We need the floor of a walking robot's body, with a battery rising through it. Datum: body centre, front toward −y.

- Six servos stand on it, axes at (±60, ±120) and (±100, 0), tails inward (corners at 45°). From each axis: M2 at 22.5 and 30.5 (±13.5) and 36 (±8); raised panel 20 wide to 32.5; tail ends at 38.5. Keep 15 mm inboard of the axes.
- End-plate tabs: 8.5 × 2 at (±13, ±96.5).
- Strapped pack: 48.4 wide, 140 long, centred. Its carrier's stops, 36 wide, reach y = ±75. It slides 7 mm forward before it drops, and its leads need 12 mm ahead of it.
- Carrier posts: M3 at (±35; −80, 0, 80). Accessories use the same rows at 10 mm pitch.
- A driver for M3 heads (5.5 mm) passes at (±35, ±20), to the screws in the plate above.
- A 9.4 × 3.8 mm cable plug passes behind each tail.

500 a year.

The battery opening decides this plate. It is 56 mm wide, which leaves 3.8 mm beside the straps. It runs from 79 mm behind the centre, 4 mm past the rear stop, to 91 mm in front. After the 7 mm slide the pack's end is at 77 mm, so its leads keep 14 mm.

Each servo gets an 8 × 12 mm cable opening, 1 mm behind its tail. A square-cornered bay would break into the two front ones, so its front corners are cut by 13 mm. That leaves a web of nearly 5 mm.

The rest follows the neighbours: six arms ending 18 mm short of the axes, notches with 0.3 mm of play round the raised panels, 2.2 mm screw holes and tab slots. Two rows of 3.2 mm holes at 10 mm pitch take posts and accessories. The four at (±35, ±20), in line with the screws in the plate above, are opened to 6 mm for the driver: at 3.2 mm they would be 2.3 mm too small for a 5.5 mm head. The carrier hangs under them, so its designer is asked for 6 mm holes at the same four places.

It is 2 mm aluminium, cut flat by laser. Cables rub on bare edges here, so it is tumbled before anodising.

The part in build123d (millimetres):

```python
"""Bottom plate."""

import math
from build123d import *

CORNER_HIP = (60, 120)
MIDDLE_HIP = 100
LEGS = {  # hip x, hip y, heading of the yaw servo; standing pose: yaw, slope of the knee servo
    "left front": (CORNER_HIP[0], -CORNER_HIP[1], -45, 20, -40),
    "left middle": (MIDDLE_HIP, 0, 0, 1, -48),
    "left rear": (CORNER_HIP[0], CORNER_HIP[1], 45, -15, -44),
    "right front": (-CORNER_HIP[0], -CORNER_HIP[1], 225, -18, -40),
    "right middle": (-MIDDLE_HIP, 0, 180, -1, -47),
    "right rear": (-CORNER_HIP[0], CORNER_HIP[1], 135, 18, -40),
}
M2_CLEAR = 2.2
M3_CLEAR = 3.2
FLANGE_PITCH, FLANGE_FIRST, FLANGE_ROW = 8, 6.5, 13.5
SIDE_HOLES = [(FLANGE_FIRST + k * FLANGE_PITCH, s * FLANGE_ROW) for k in range(4) for s in (1, -1)]
TAIL_HOLES = [(36, 8), (36, -8)]
PANEL_END = 32.5
PANEL_W = 20
PANEL_R = 2
YAW_HOLES = SIDE_HOLES[4:] + TAIL_HOLES
PANEL_PLAY = 0.3
PLATE_T = 2
SLOT_PLAY = 0.3
BODY_HALF_W, BODY_HALF_L = 44.5, 104
ARM_W, ARM_END, ARM_CUT, ARM_GUSSET = 38, 18, 2, 13  # ARM_END: short of the hip axis
GRID = 10
END_Y = 96.5
TAB_W = 8.5
TAB_X = 13
BAY_W, BAY_REAR, BAY_R = 56, 79, 4  # opening for the battery in the bottom plate
BAY_FRONT, BAY_CUT = 91, 13  # its front end passes the pack's leads when the pack is slid forward
CABLE_WAY, CABLE_WAY_AT, CABLE_WAY_R = (8, 12), 43.5, 1.5  # behind each yaw servo; it passes a bus plug
TRAY_X, TRAY_Y = 35, 80
DECK_ACCESS, DECK_ACCESS_D = [(s * TRAY_X, y) for s in (1, -1) for y in (-20, 20)], 6  # driver's way to the M3 screws in the plate above
FROM_LEFT = (Align.MIN, Align.CENTER)


def corners(w, h):
    return [(a * w / 2, b * h / 2) for a in (1, -1) for b in (1, -1)]


def pin_field(columns, rows, pitch_x, pitch_y):
    return [((c - (columns - 1) / 2) * pitch_x, (r - (rows - 1) / 2) * pitch_y) for c in range(columns) for r in range(rows)]


def at(x, y, turn=0):
    return Pos(x, y) * Rot(0, 0, turn)


def spots(where, points):
    """Points of a part, as they lie when it stands at where = (x, y, turn)."""
    return [tuple((at(*where) * Pos(*p)).position)[:2] for p in points]


SERVO_SEATS = [at(x, y, heading + 180) for x, y, heading, _, _ in LEGS.values()]


def body_outline():
    """The six-armed outline that both body plates share, with the servos' notches and screw holes and the end plates' slots."""
    flank = ARM_W / 2 + ARM_GUSSET
    diagonal = ARM_W / 2 * math.sqrt(2)
    side_end = CORNER_HIP[1] - CORNER_HIP[0] + BODY_HALF_W - diagonal
    nose_half = BODY_HALF_L - (CORNER_HIP[1] - CORNER_HIP[0]) - diagonal
    tip = [(ARM_END + ARM_CUT, ARM_W / 2), (ARM_END, ARM_W / 2 - ARM_CUT), (ARM_END, ARM_CUT - ARM_W / 2), (ARM_END + ARM_CUT, -ARM_W / 2)]
    quarter = [*spots((MIDDLE_HIP, 0, 180), tip[2:]), (BODY_HALF_W + ARM_GUSSET, ARM_W / 2), (BODY_HALF_W, flank), (BODY_HALF_W, side_end),
               *spots((*CORNER_HIP, 225), tip), (nose_half, BODY_HALF_L)]
    half = quarter + [(-x, y) for x, y in reversed(quarter)]
    with BuildSketch() as outline:
        Polygon(*half, *[(-x, -y) for x, y in half], align=None)
        fillet(outline.vertices(), 1)
        with Locations(*SERVO_SEATS):
            RectangleRounded(PANEL_END + PANEL_PLAY, PANEL_W + 2 * PANEL_PLAY, PANEL_R, align=FROM_LEFT, mode=Mode.SUBTRACT)
            with Locations(*YAW_HOLES):
                Circle(M2_CLEAR / 2, mode=Mode.SUBTRACT)
        with Locations(*corners(2 * TAB_X, 2 * END_Y)):
            Rectangle(TAB_W + SLOT_PLAY, PLATE_T + SLOT_PLAY, mode=Mode.SUBTRACT)
    return outline.sketch


def bay_outline():
    half = [(BAY_W / 2 - BAY_CUT, -BAY_FRONT), (BAY_W / 2, BAY_CUT - BAY_FRONT), (BAY_W / 2, BAY_REAR)]
    with BuildSketch() as bay:
        Polygon(*half, *[(-x, y) for x, y in reversed(half)], align=None)
        fillet(bay.vertices(), BAY_R)
    return bay.sketch


with BuildPart() as plate:
    with BuildSketch():
        add(body_outline())
        add(bay_outline(), mode=Mode.SUBTRACT)
        with Locations(*pin_field(2, 2 * TRAY_Y // GRID + 1, 2 * TRAY_X, GRID)):  # the accessory grid's outer rows; six take the battery plate's posts
            Circle(M3_CLEAR / 2, mode=Mode.SUBTRACT)
        with Locations(*DECK_ACCESS):
            Circle(DECK_ACCESS_D / 2, mode=Mode.SUBTRACT)
        with Locations(*SERVO_SEATS), Locations((CABLE_WAY_AT, 0)):
            RectangleRounded(*CABLE_WAY, CABLE_WAY_R, mode=Mode.SUBTRACT)
    extrude(amount=PLATE_T)

result = plate.part
```
